Spray liquid has to reach the centre of a fast-spinning disc without getting into the motor that drives it. The motor is a sealed one and hangs upright; from its lower shoulder, a 29.7 mm round spigot goes on down for 10.5 mm, with an O-ring 27 × 1.5 mm in a 27.6 mm groove 8.2 mm down, and two M3 threads on opposite sides 3.8 mm down. Its 5 mm shaft has a 7 mm collar from 24 to 27 mm down, and the disc's hub begins at 27 mm. Up to 10 L/min arrives from one side, a quarter turn from the threads, through an elbow with a 9 mm stem, to be joined permanently. The liquid may be any common pesticide or fertiliser. 10,000 a year.

The part is a cup around the motor's spigot, with a side inlet and a hole in its floor around the shaft. Acetal takes water and most spray liquids, and an acetal elbow can be welded to it.

The bore is about 30 mm where the O-ring runs. That leaves a gland of 1.18 mm for the 1.5 mm cord, a squeeze of about a fifth. A slightly wider mouth leads the ring in. On its way the squeezed ring passes the two screw holes, 3.8 mm down, where a sharp inner edge could nick it. In its groove the ring measures 27.6 + 2 × 1.5 = 30.6 mm across, so it stands 0.45 mm proud of the spigot and can swell that far into a hole if the cup goes on off centre. A 0.3 mm chamfer would then leave it 0.15 mm short of cover; the holes have 0.5 mm inside.

The inlet sits 16 mm down, so its 9 mm hole lies wholly below the spigot and above the floor. The wall is about 4 mm there, which gives the elbow's weld some depth. The floor's 12 mm hole leaves 75 mm² around the shaft's collar; 10 L/min passes at 2.2 m/s and falls onto the disc near its centre. The cup ends at 25 mm, 2 mm above the disc's hub.

That speed takes a head of at least 250 mm, so at full flow the cup fills, and liquid presses on the spigot's end and round the shaft. The O-ring does not guard that way in; the motor's own shaft seal must. It has to hold 0.1 bar at full speed, which is to be confirmed with the motor's maker.

It is moulded with its bore on a plain core. The inlet and two 3.2 mm screw holes are drilled across. A small back-chamfering cutter, let in through each screw hole, then chamfers its inner edge.

The model, in FreeCAD:

```python
"""Feed ring. Takes the liquid in at the side and lets it down round the shaft onto the disc."""

import FreeCAD as App
import Part
from FreeCAD import Vector

RING_L = 25
RING_INLET_Z = -16
RING_SCREW_Z = -3.8
X, Y, Z = Vector(1, 0, 0), Vector(0, 1, 0), Vector(0, 0, 1)


def turned(profile):
    """A profile of (r, z) corners revolved about z."""
    points = [Vector(r, 0, z) for r, z in profile]
    return Part.Face(Part.makePolygon(points + points[:1])).revolve(Vector(0, 0, 0), Z, 360)


def screw_hole_chamfers():
    """0.5 wide at the bore, so that the O-ring passes the screw holes without touching a sharp edge."""
    return [Part.makeCone(3.12, 1.12, 2, Vector(0, side * 14, RING_SCREW_Z), Y * side) for side in (1, -1)]


def feed_ring_holes():
    inlet = Part.makeCylinder(4.5, 8.3, Vector(-19.3, 0, RING_INLET_Z), X)
    screws = [Part.makeCylinder(1.6, 6.3, Vector(0, side * 19.3, RING_SCREW_Z), Y * -side) for side in (1, -1)]
    return [inlet, *screws]


ring = turned([(6, -RING_L), (16, -RING_L), (18.7, -RING_L + 3), (19, 0), (15.5, 0), (15.05, -0.8), (14.85, -RING_L + 3), (6, -RING_L + 3)])
for tool in feed_ring_holes() + screw_hole_chamfers():
    ring = ring.cut(tool)

result = ring
Part.show(result)
```
